Middle piece of a twin gearbox, between two shells. Datum: wheel axis at mid-plane; x outward both ways, y forward, z up. Positions are (y, z).

- Shells meet it at x 7.6. Their 3 mm tapping screws enter at (26.3, ±8.1) and, from x 12.3, at (-11.8, 8.1).
- Brass eyelets, 4 mm across: flanges on x 5.9 at (0, 0), and on x 5.6 at (-10.9, -8.1) and (-13.6, 0).
- Axle ends, 2.7 mm across, at x 0.6; pressing the wheels on pushes them inward with 145 N.
- Countershaft, 3.5 mm, through (13.5, 0). Crown gears on it, 20.4 across, backs at x 3.1, are pushed inward by pinions near y 23.
- Gears on the axles, 21.7 across, from x 6.4 to 8.5.
- Motors: 20.1 high, 15.1 wide, axes at x 7.6, from y 31 forward; noses 6.15 across point rearward.
- Base sheet at z -11.5, with a 2.3 hole at y -6 and a 2.3 x 3.3 slot at y 34.
- One a year.

One piece with seats, bosses and half-round motor beds on both faces suits powder printing in PA12, and a single piece pays for no tool. Printed holes are too rough for press fits, so the seats are printed 0.2 mm small and reamed: 3.97 for the eyelets, 3.47 for the countershaft.

The middle wall is 2.1 mm thick. Between the two axle seats a 1 mm web remains as the stop for both axles. Pressing a wheel on shears it with 145 / (π x 2.7 x 1) = 17 MPa, which PA12 stands.

The boss round the axle is only 5.8 across, which clears the crown gear by 0.4. Each crown gear's back runs on the countershaft's boss, and a 2 mm pad at y 21.9 stops it from tipping away from its pinion.

Where the motors lie, the wall is cut away, because their flats are just 0.1 apart. Screw pilots are 2.4. Two 2 mm pegs reach 1.1 into the sheet's hole and slot.

The model, in build123d:

```python
"""Centre frame, drawn with x forward, y up and z outward from the mid-plane: the brief's y, z and x."""

import math
from build123d import *

ON_BASE = (Align.CENTER, Align.CENTER, Align.MIN)
PEGS = (-6, 34)
PEG_D = 2
PEG_L = 1.1
MODULE = 0.5
SMALL_TEETH = 12
LARGE_TEETH = 42
CENTRES = MODULE * (SMALL_TEETH + LARGE_TEETH) / 2
LEAD_IN = 0.3
CROWN_AT = 3.1
AXLE_WEB = 1  # between the two axles, which stop on it
COUNTERSHAFT_D = 3.5
EYELET_D = 4
SEAT_LEAD = 0.4
REAMED_PRESS, REAM_STOCK = 0.03, 0.2  # seats are drawn as printed, REAM_STOCK under their reamers
UNREAMED = 1.7  # the end of a blind seat lies beyond the reamer, and is printed at full size
BOX_HALF_H = 11.5
MIDDLE_WALL = 1.05
SEAM = 7.6
HOOD_FROM, BULKHEAD, MOTOR_AT, HOOD_TO = 21.5, 29.6, 31, 39
HOOD_IN = 10.2
DECK_UNDER, DECK_TOP, WINDOW_STEP = 9.1, 10.4, 6.5
FRONT_WINDOW, REAR_WINDOW = (2.6, 13.5), (5.9, 16.3)
ROW_H, LOBE_R, BOSS_D = 8.1, 3.4, 6.2
LOW_ROW, MID_ROW, TIE_ROW = (-10.9, -ROW_H), (-13.6, 0), (-11.8, ROW_H)
SPARE_ROWS = [LOW_ROW, MID_ROW]
AXLE_HOLE, COUNTER_HOLE = (0, 0), (CENTRES, 0)
SCREW_Y = 26.3
FRONT_SCREWS = [(SCREW_Y, ROW_H), (SCREW_Y, -ROW_H)]
SCREW_PILOT = 2.4
TIE_SEAM = 12.3
ROW_INNER = 5.6
AXLE_BOSS_IN = 5.9
THRUST_D, THRUST_AT = 2, (CENTRES + 8.4, 0)  # a pad behind the crown gear's mesh keeps it from tipping away
INNER_BOSS_D = 5.8  # clears the crown gear by 0.4
NOSE_HOLE, SEAT_D = 6.3, 20.4
RIB_T = 1
RIB_PITCH = 2.45
RIB_COUNT = 3
MOTOR_L = 25
NOSE_L = 1.7
EYELET_REAMER, COUNTER_REAMER = EYELET_D - REAMED_PRESS, COUNTERSHAFT_D - REAMED_PRESS


def level(z):
    return Plane.XY.offset(z)


def plan_prism(points, height=40):
    """An outline (forward, outward) of the gearbox, drawn through its height."""
    with BuildPart() as slab:
        with BuildSketch(Plane.XZ):
            Polygon(*points, align=None)
        extrude(amount=height / 2, both=True)
    return slab.part


def prism(sketch, start, end):
    """A sketch drawn from one level to another."""
    with BuildPart() as slab:
        extrude(sketch.faces(), abs(end - start), dir=(0, 0, 1))
    return Pos(0, 0, min(start, end)) * slab.part


def housing_outline():
    """The gearbox from the side: three lobes at the rear, square at the hood's end."""
    with BuildSketch() as outline:
        Polygon(LOW_ROW, (HOOD_TO, -ROW_H), (HOOD_TO, ROW_H), TIE_ROW, MID_ROW, align=None)
        offset(amount=LOBE_R)
        split(bisect_by=Plane.YZ.offset(HOOD_TO), keep=Keep.BOTTOM)
    return outline.sketch


def gear_room(floor):
    """The room for gears and pinion between the seam and a wall at floor."""
    outside, under = BOX_HALF_H + 2, MID_ROW[0] - 2 * LOBE_R
    with BuildPart() as room:
        with BuildSketch(mode=Mode.PRIVATE) as mouth:
            Polygon((under, -outside), (HOOD_FROM, -outside), (HOOD_FROM, -HOOD_IN), (BULKHEAD, -HOOD_IN), (BULKHEAD, HOOD_IN),
                    (HOOD_FROM, HOOD_IN), (HOOD_FROM, outside), (under, outside), align=None)
            for y, z in FRONT_SCREWS:
                with Locations((y + BOSS_D / 2, math.copysign(ROW_H + BOSS_D / 2, z))):
                    RectangleRounded(2 * BOSS_D - 0.4, 2 * BOSS_D, BOSS_D / 2, mode=Mode.SUBTRACT)
        add(prism(mouth.sketch, SEAM, floor))
    return room.part


def deck(wall, hand):
    """The deck over the gears, from a wall to the stepped edge of its window; hand is 0 for the centre frame, 1 for a shell."""
    rear, front, edge = TIE_ROW[0], HOOD_FROM + 1, (REAR_WINDOW[hand], FRONT_WINDOW[hand])
    corners = [(rear, wall), (rear, edge[0]), (WINDOW_STEP, edge[0]), (WINDOW_STEP, edge[1]), (front, edge[1]), (front, wall)]
    return Pos(0, (DECK_UNDER + DECK_TOP) / 2) * plan_prism(corners, DECK_TOP - DECK_UNDER)


def motor_seat(depth):
    """The motor's round seat in the hood, from the seam to depth."""
    with BuildPart() as cradle:
        with Locations((MOTOR_AT, 0, (SEAM + depth) / 2)):
            Box(MOTOR_L, 2 * BOX_HALF_H, abs(depth - SEAM), align=(Align.MIN, Align.CENTER, Align.CENTER))
        with Locations((MOTOR_AT, 0, SEAM)):
            Cylinder(SEAT_D / 2, 2 * MOTOR_L, rotation=(0, 90, 0), mode=Mode.INTERSECT)
    return cradle.part


def seat(reamer, depth, blind):
    """Down from a boss's face: a lead-in, then the bore with its stock for that reamer."""
    bore = (reamer - REAM_STOCK) / 2
    with BuildPart() as hole:
        with BuildSketch(Plane.XZ):
            Polygon((0, 0), (0, -depth), (bore, -depth), (bore, -SEAT_LEAD), (reamer / 2 + LEAD_IN, 0), align=None)
        revolve(axis=Axis.Z)
        if blind:
            with Locations((0, 0, -depth)):
                Cylinder(reamer / 2, UNREAMED, align=ON_BASE)
    return hole.part


with BuildPart() as frame:
    add(prism(housing_outline(), 0, SEAM))
    add(gear_room(MIDDLE_WALL), mode=Mode.SUBTRACT)
    add(deck(MIDDLE_WALL, 0))

    # Ribbed half of the motor's seat
    add(motor_seat(0), mode=Mode.SUBTRACT)
    with BuildSketch(mode=Mode.PRIVATE) as pockets:
        with Locations(*[(HOOD_TO - RIB_T - k * RIB_PITCH, 0) for k in range(RIB_COUNT)]):
            Rectangle(RIB_PITCH - RIB_T, 2 * HOOD_IN + 0.1, align=(Align.MAX, Align.CENTER))
    add(prism(pockets.sketch, SEAM, MIDDLE_WALL), mode=Mode.SUBTRACT)
    with Locations((BULKHEAD, 0, SEAM)):
        Cylinder(NOSE_HOLE / 2, 4 * NOSE_L, rotation=(0, 90, 0), mode=Mode.SUBTRACT)

    for places, diameter, end in ((SPARE_ROWS, BOSS_D, ROW_INNER), ([TIE_ROW], BOSS_D, TIE_SEAM),
                                  ([AXLE_HOLE], INNER_BOSS_D, AXLE_BOSS_IN), ([COUNTER_HOLE], BOSS_D, CROWN_AT), ([THRUST_AT], THRUST_D, CROWN_AT)):
        with BuildSketch(level(MIDDLE_WALL)):
            with Locations(*places):
                Circle(diameter / 2)
        extrude(amount=end - MIDDLE_WALL)
    seats = [*[(EYELET_REAMER, place, ROW_INNER, 0) for place in SPARE_ROWS], (EYELET_REAMER, AXLE_HOLE, AXLE_BOSS_IN, AXLE_WEB / 2),
             (COUNTER_REAMER, COUNTER_HOLE, CROWN_AT, 0)]
    for reamer, place, mouth, floor in seats:
        with Locations((*place, mouth)):
            add(seat(reamer, mouth - floor, blind=floor > 0), mode=Mode.SUBTRACT)
    with Locations(*FRONT_SCREWS, TIE_ROW):
        Cylinder(SCREW_PILOT / 2, TIE_SEAM, align=ON_BASE, mode=Mode.SUBTRACT)
    mirror(about=Plane.XY)

    # Pegs into the sheet
    with BuildSketch(Plane.XZ.offset(BOX_HALF_H - PEG_L)):
        with Locations(*[(y, 0) for y in PEGS]):
            Circle(PEG_D / 2)
    extrude(amount=2 * PEG_L)
    chamfer(frame.edges().group_by(Axis.Y)[0], LEAD_IN)

result = frame.part
```
